A tracked pool robot needs lift low down at both sides, inside each track's loop. One float must fit either side.

Datum: the front post of the side cover; x rearward, z up, in mm.

- Posts: at (0, 0), (94, −16) and (196, −30), 10.2 to 10.6 in diameter. They must hold it by friction.
- Track, inner face: below at z −55.5; above at z 45 over the datum, falling 10.1° rearward. Teeth stand 2.6 inward.
- Wheels: radius 57.1 at (−81, 2) and 28.5 at (241, −27).
- Snap arms, 12.6 wide: at x 18 and 154 above, 18 and 166 below. They lie 12.7 to 15.9 inside the track's face and spring 0.8 further in.
- Width between frame and cover: 25.5.
- Lift: at least 3 N each, to 3 m depth.
- 120,000 a year, for pool water.

The loop offers a long, flat wedge of space, and the lift asked for takes most of it. The float is closed-cell foam of 0.1 g/cm³, pressed from a weighed charge.

Its outline follows both runs of the track at 4.5 mm, which clears the teeth by 1.9 mm. Its ends stay about 3 mm from the wheels. At 231 mm long and 24 mm thick, it holds about 390 cm³ after its cut-outs and lifts with 390 × 0.9 = 350 g, or 3.4 N.

Four notches, 15 mm wide, let the snap arms pass. They reach 18 mm in from the track's face, so the arms can still spring. Three 9.6 mm holes stretch over the posts and grip them.

The block has straight sides and is symmetrical about its middle plane. Turned over, it serves the other side, so one mould makes both.

CAD program (CadQuery, mm):

```python
"""Side float. On the posts of a side cover, between the track's runs; built about its middle plane, so that it serves both sides.
Here x runs rearward and y up, from the floor midway between the wheels, and z runs across the robot; the front post, the brief's datum, stands at (-80, 66)."""

import math
import cadquery as cq

TOOTH_PITCH = 10.57
DRIVE_GROOVES = 35
REAR_GROOVES = 18
TRACK_T = 3.5
LUG_H = 7
DRIVE_R, REAR_R = (n * TOOTH_PITCH / math.tau - TRACK_T / 2 for n in (DRIVE_GROOVES, REAR_GROOVES))
WHEELBASE = 322.5
FRONT_AXLE = (-161, DRIVE_R + TRACK_T + LUG_H)
SIDE_FLOAT_X, SIDE_FLOAT_Y = (-101, 130), (175.5, 199.5)
COVER_POSTS, COVER_HOOKS = [(-80, 66), (14, 50), (116, 36)], [(-62, 1), (74, 1), (-62, -1), (86, -1)]

TOP_RUN = 2 * math.degrees(math.atan((DRIVE_R - REAR_R) / WHEELBASE))


def run_height(x, way):
    """Height of the track's inner face on its upper (1) or lower (-1) run."""
    upper = FRONT_AXLE[1] + (DRIVE_R - (x - FRONT_AXLE[0]) * math.sin(math.radians(TOP_RUN))) / math.cos(math.radians(TOP_RUN))
    return upper if way > 0 else TRACK_T + LUG_H


HOOKS = [(x, run_height(x, way) - way * 13, way) for x, way in COVER_HOOKS]  # x, height of the barbed face, the way it looks

half = (SIDE_FLOAT_Y[1] - SIDE_FLOAT_Y[0]) / 2

block = (
    cq.Workplane("XY")
    .polyline([(x, run_height(x, way) - way * 4.5) for way in (1, -1) for x in SIDE_FLOAT_X[::way]])
    .close()
    .extrude(half, both=True)
    .edges("|Z")
    .fillet(4)
)

hook_slots = (
    cq.Workplane("XY")
    .pushPoints([(x, y + way * 4.5) for x, y, way in HOOKS])
    .box(15, 19, 2 * half)
    .edges("|Z")
    .fillet(2)
)

post_holes = cq.Workplane("XY").pushPoints(COVER_POSTS).circle(9.6 / 2).extrude(half, both=True)

result = block.cut(hook_slots).cut(post_holes)
```
